Two fingers of each prosthetic hand, 400 a year, hang on a block that joins them to the aluminium palm frame. Take the knuckle pivot as datum. The frame offers a slot 8.06 mm wide whose floor lies 1 mm to the back of the pivot, a bar whose top edge is 5 mm below it, and an M2.5 thread in the slot's floor 20.8 mm below it. From about 17 mm below the pivot a shell covers the slot and leaves 5 mm above its floor. The finger straddles the block with an 8.4 mm channel and turns 90 degrees toward the palm on a 3 mm pin. A steel link 2 mm thick, with an eye of 2.4 mm radius, turns on a 2 mm pin fixed 4.8 mm to the back and 7.2 mm above the pivot. A heavy bag presses the pivot toward the wrist with about 270 N; a grip loads the link with 80 N.

Two pin holes must sit true to each other and to the frame, in a piece only 8 mm wide. I mill it from 7075-T6 and ream the holes.

- The block stands on the bar's top edge, so the 270 N passes straight into the frame at about 270 / 26 = 10 MPa. A 2.7 mm relief in the inner corner clears the bar's edge.
- It fills the slot's width with 0.03 mm on each side, which stops the finger twisting.
- The heel runs down to 16.4 mm below the pivot and closes the slot as far as the shell's edge. From there a tongue 3.5 mm thick goes under the shell to one countersunk M2.5 screw.
- A 2.4 mm slot takes the link. The cheeks left are 2.8 mm each, so 80 N bears on the link pin's holes with 80 / (2 x 2.8 x 2) = 7 MPa.
- The 2 mm pin is a press fit in 1.98 mm. Exposed edges are rounded to 2 mm.

CAD program (OpenSCAD, mm):

```openscad
// Long knuckle block.

$fn = 96;

ANCHOR = [-4.8, 7.2];  // [y, z]
LINK_GAP = 2.4;
PIVOT_D = 3;
PIN_PRESS = 1.98;
BLOCK_W = 8;
BLOCK_EYE = 4.2;
BLOCK_HORN = 4.7;
BLOCK_ROUND = 2;
BLOCK_SLOT = 2.4;
TONGUE_BACK = -4.5;
TONGUE_SCREW = -20.8;
LONG_HEEL = -16.4;
BAR_TOP = -5;
SHELF_BACK = -1;

BLOCK_RELIEF = [SHELF_BACK + 0.4, BAR_TOP - 0.4];  // clears the bar's edge
heel = LONG_HEEL;
back = ANCHOR[0] - BLOCK_HORN;
half = BLOCK_W / 2;
eps = 0.01;

module at(point) {
    translate([0, point[0], point[1]]) children();
}

module cross_hole(point, d) {
    at(point) rotate([0, 90, 0]) cylinder(d = d, h = 40, center = true);
}

// disc across the block, with both rims rounded
module round_disc(point, r) {
    at(point) rotate([0, 90, 0]) rotate_extrude() hull() {
        translate([0, -half]) square([r - BLOCK_ROUND, BLOCK_W]);
        for (s = [-1, 1])
            translate([r - BLOCK_ROUND, s * (half - BLOCK_ROUND)]) circle(BLOCK_ROUND);
    }
}

module body() {
    intersection() {
        hull() {
            round_disc([0, 0], BLOCK_EYE);
            round_disc(ANCHOR, BLOCK_HORN);
            round_disc([0, heel], BLOCK_EYE);
            round_disc([ANCHOR[0], heel], BLOCK_HORN);
        }
        // square heel and the shelf over the bar
        rotate([90, 0, 90]) linear_extrude(BLOCK_W + 2, center = true)
            polygon([
                [back - 1, heel], [SHELF_BACK, heel],
                [SHELF_BACK, BAR_TOP], [BLOCK_EYE + 1, BAR_TOP],
                [BLOCK_EYE + 1, 15], [back - 1, 15]
            ]);
    }
}

// tongue under the back shell
module tongue() {
    translate([0, SHELF_BACK, 0]) rotate([90, 0, 0])
        linear_extrude(SHELF_BACK - TONGUE_BACK)
            translate([0, TONGUE_SCREW]) {
                circle(half);
                translate([-half, 0]) square([BLOCK_W, heel - TONGUE_SCREW + eps]);
            }
}

module countersink_hole(r, sink_r, depth) {
    cylinder(r = r, h = depth);
    translate([0, 0, -eps]) cylinder(r1 = sink_r + eps, r2 = 0, h = sink_r + eps);
}

difference() {
    union() {
        body();
        tongue();
    }
    translate([0, TONGUE_BACK, TONGUE_SCREW]) rotate([-90, 0, 0])
        countersink_hole(1.35, 2.8, 5);
    translate([-LINK_GAP / 2, -12, BLOCK_SLOT]) cube([LINK_GAP, 20, 15 - BLOCK_SLOT]);
    cross_hole([0, 0], PIVOT_D);
    cross_hole(ANCHOR, PIN_PRESS);
    cross_hole(BLOCK_RELIEF, 2.7);
}
```
